A reducer and motor, 142 kg together, hang from this plate under a cart. Datum: the output shaft's line (x = 0) and the reducer's middle (y = 0). The weight acts at about x -200.
- Cross beams above, to be welded on: x -340 to -280, and 220 to 280.
- Reducer feet, 50 x 270, with 18 mm holes for M16 bolts at x -170 and 110, y ±110. It must shift 3 mm each way along x when it is lined up.
- Ribs to weld to at y -258 and 872, on the shaft's line.
- Two shaft guards, 190 between their side walls, bolt on with M8 at y -238, -173, 187, 517 and 847, on both sides.
- A cable clip takes an M5 screw on the edge beyond the second beam, at y -104.
- Peak shaft torque 1,670 N m.
- 120 a year.

Torque reaches the plate as a pair of forces at the feet, 1,670/0.28 = 6 kN. Over the 500 mm between beams, with the weight added, that bends it with about 0.5 kN m. Across the bolt holes a 270 x 20 mm section sees 33 MPa.

Strength alone would allow thinner plate. I choose 20 mm S235 because the guards screw into its edges, and an M8 thread then keeps 6 mm of steel on each side. This saves welded brackets.

The middle is 630 x 270 mm, ending 5 mm past each beam for the welds. A 190 mm wide arm runs along the shaft to both ribs, 1,130 mm in all, and so roofs the guards. The bolt holes are 20 mm: 2 mm of play here and 1 in the feet give the 3 mm. Laser-cut, then drilled and tapped in the edges.

The model, in build123d:

```python
"""Drive plate. The reducer hangs from its middle; its two arms roof the guards, and reach the ribs of the wheel seats."""

from build123d import *

GIRDER_Y = 730  # wheel centres: 1410 over the flanges, for the 1435 standard gauge and a 51 mm rail head
EDGE_BREAK = 0.5  # ground on the free edges of plates too large or too thin to tumble, for the hand and the paint
SEAT_W = 330
COUPLING_HUB_L = 70
COUPLING_AT = 185
COUPLING_GAP = 6
COUPLING_Y = GIRDER_Y - COUPLING_AT - COUPLING_HUB_L - COUPLING_GAP / 2
QUILL_L = 184
REDUCER_FOOT_W = 270
REDUCER_HOLE = 18
REDUCER_Y = COUPLING_GAP / 2 + COUPLING_HUB_L + QUILL_L / 2 - COUPLING_Y
REDUCER_BOLTS = [(x, y) for x in (-170, 110) for y in (-110, 110)]
DRIVE_PLATE_X, DRIVE_PLATE_T = (-345, 285), 20  # its ends, from the axle
GUARD_R = 95
GUARD_TAP_DEPTH = 16
BETWEEN_SEATS = GIRDER_Y - SEAT_W / 2
GUARD_BOLT_Y = {"short": (-545, -480), "long": (-120, 210, 540)}
CLIP_REACH = 14
FRAME_CLIP_Y = -425
CUT = Mode.SUBTRACT


def rims(plate):
    """The edges of both faces of a flat plate."""
    levels = plate.edges().group_by(Axis.Z)
    return levels[0] + levels[-1]


CLIP_TAP_AT, CLIP_TAP_DEPTH = (DRIVE_PLATE_X[1], FRAME_CLIP_Y + CLIP_REACH - REDUCER_Y, DRIVE_PLATE_T / 2), 12
GUARD_TAPS = [Plane((end * GUARD_R, y - REDUCER_Y, DRIVE_PLATE_T / 2), z_dir=(end, 0, 0)) for end in (1, -1) for ys in GUARD_BOLT_Y.values() for y in ys]

with BuildPart() as plate:
    with BuildSketch():
        with Locations((sum(DRIVE_PLATE_X) / 2, 0)):
            RectangleRounded(DRIVE_PLATE_X[1] - DRIVE_PLATE_X[0], REDUCER_FOOT_W, 10)
        with Locations((0, -REDUCER_Y)):
            Rectangle(2 * GUARD_R, 2 * BETWEEN_SEATS)
        with Locations(*REDUCER_BOLTS):
            Circle(REDUCER_HOLE / 2 + 1, mode=CUT)
    extrude(amount=DRIVE_PLATE_T)
    chamfer(rims(plate).filter_by(lambda edge: not edge.is_closed), EDGE_BREAK)
    with Locations(Location(CLIP_TAP_AT, (0, 90, 0))):
        Hole(5 / 2, CLIP_TAP_DEPTH)
        Hole(4.2 / 2, CLIP_TAP_DEPTH + 4)
    with Locations(*GUARD_TAPS):
        Hole(8 / 2, GUARD_TAP_DEPTH)
        Hole(6.8 / 2, GUARD_TAP_DEPTH + 5)

result = plate.part
```
